The cage of a camera gimbal is built from carbon tubes in parallel pairs. At eight places a pair is pressed into the half-round seats of a corner or carriage, and released by hand to slide. Design the piece that presses on the tubes from the other side.

- Tubes: 15 mm in diameter, 30 mm apart between centres.
- The opposite seats end 0.5 mm short of the tubes' centre plane.
- One M3 screw, midway between the tubes, pulls with 500 N through an eccentric lever. The lever's foot is 7.6 × 12 mm and needs a flat. Its handle lies across one tube.
- Along the tubes, neighbouring pieces stand 20 mm apart.
- The tubes must not be marked or crushed, and both must be gripped.
- 2,400 a year.

With one screw in the middle and a tube at each side, the piece is a small beam that shares the pull equally: 250 N a tube. It ends 0.5 mm short of the centre plane, so 1 mm stays open and the force always reaches the tubes.

The seats match the 15 mm tubes over 18 mm of length, which leaves 2 mm to the next cap. The metal over each tube is 2 mm thick. Between them, a flat 6.5 mm above the centre plane takes the lever's foot and keeps the handle low.

A pocket 11 mm wide under the flat leaves 4 mm of depth, so that the cap can spring a little as the lever shuts. There the stress is 250 × 15 / (14.6 × 4² / 6) = 96 MPa. It is higher where the 2 mm wall over each tube leaves the flat, 5.5 mm in from the tube's centre: 250 × 5.5 / (18 × 2² / 6) = 115 MPa. Both are low for 7075 and suit a part that flexes at every adjustment.

The section is milled in profile. A 7 mm hole over each tube saves weight.

CAD program (OpenSCAD, mm):

```openscad
// Pair cap.

$fn = 96;

M3_CLEAR = 3.4;
BLEND = 3.2;
CAGE_TUBE = 15;
PAIR_Y = 15;
CAP_L = 18;
CAP_R = 9.5;
CAP_FACE = 6.5;
CAP_HOLE = 7;
SPLIT = 0.5;
SIDES = [-1, 1];
eps = 0.01;

module rounded_rectangle(x, y, r) {
    offset(r = r)
        square([x - 2 * r, y - 2 * r], center = true);
}

module pair() {
    for (s = SIDES)
        translate([s * PAIR_Y, 0])
            children();
}

// What a pair of tubes takes out of a section that lies on it.
module saddles() {
    pair() circle(d = CAGE_TUBE);
    translate([-40, -20])
        square([80, 20 + SPLIT]);
}

module section() {
    difference() {
        offset(r = -BLEND) offset(delta = BLEND)
            union() {
                pair() circle(r = CAP_R);
                square([2 * PAIR_Y, 2 * CAP_FACE], center = true);
            }
        saddles();
        rounded_rectangle(11, 5, 2.2);  // lets it spring
    }
}

// one toggle draws it onto both tubes, which run along x
difference() {
    rotate([90, 0, 90])
        linear_extrude(CAP_L, center = true)
            section();
    cylinder(d = M3_CLEAR, h = CAP_FACE + eps);
    for (s = SIDES)
        translate([0, s * PAIR_Y, 0])
            cylinder(d = CAP_HOLE, h = CAP_R + eps);
}
```
